An ironing board stands on two horizontal steel tubes, each 45 mm in outside diameter with a 0.7 mm wall. The open ends need caps, which are the board's only contact with the floor.

- Push on by hand or with a mallet, without glue, and stay on when the board is dragged.
- Hold the tube clear of the floor.
- Bear up to 170 N each, on wood, tile or carpet, without marking or slipping.
- Let the user tip the board over them, from standing on end to its working stance; they roll through part of a turn with the board's 95 N on two caps.
- Cover the tube's cut edge.
- Take up the tube's tolerance and its powder coat of about 0.07 mm.
- Four per board, 400,000 a year.

Because the board is rolled over its caps, they are round: 57 mm across at the mouth, which lifts the tube 6 mm off the floor. The material is a soft thermoplastic elastomer, for grip and to spare the floor.

A plain bore tight enough to hold would be hard to push on and sensitive to the coat's thickness. Instead, 20 ribs, each 3 mm wide, stand in from the 3 mm wall. They meet on a 44.1 mm circle, 0.9 mm under the tube's diameter, and only they are squeezed. They run the full 19 mm of the socket and stand 2 mm out of the mouth as a collar.

A 3 mm floor covers the cut edge, and its outer corner is rounded to 4 mm. The cap is injection moulded, parted at the shoulder by its mouth. The outside has half a degree of draft, and the ribs carry the load without a thick wall that would sink.

The part in CadQuery (millimetres):

```python
"""Foot cap. The tube's end lies on z = 0. Ribs grip the tube, and stand out of the mouth as a collar."""

import cadquery as cq

FOOT_D = 45
CAP_D, CAP_L, CAP_R, COLLAR_D, COLLAR_L = 57, 22, 4, 49, 2
CAP_WALL, CAP_RIBS, CAP_GRIP = 3, 20, 0.9
DRAFT = 1

mouth = CAP_WALL - CAP_L
cap = (
    cq.Workplane("XY", origin=(0, 0, mouth))
    .circle(CAP_D / 2)
    .extrude(CAP_L, taper=DRAFT / 2)
    .faces(">Z")
    .edges()
    .fillet(CAP_R)
)
cap = cap.cut(cq.Workplane("XY").circle(CAP_D / 2 - CAP_WALL).extrude(-CAP_L))

for outside, length in ((CAP_D - CAP_WALL, -mouth), (COLLAR_D, COLLAR_L - mouth)):
    bore = cq.Workplane("XY").circle((FOOT_D - CAP_GRIP) / 2).extrude(-length)
    ribs = (
        cq.Workplane("XY")
        .polarArray(FOOT_D / 2, 0, 360, CAP_RIBS)
        .rect(outside - FOOT_D, CAP_WALL)
        .extrude(-length)
        .cut(bore)
    )
    cap = cap.union(ribs)

result = cap
```
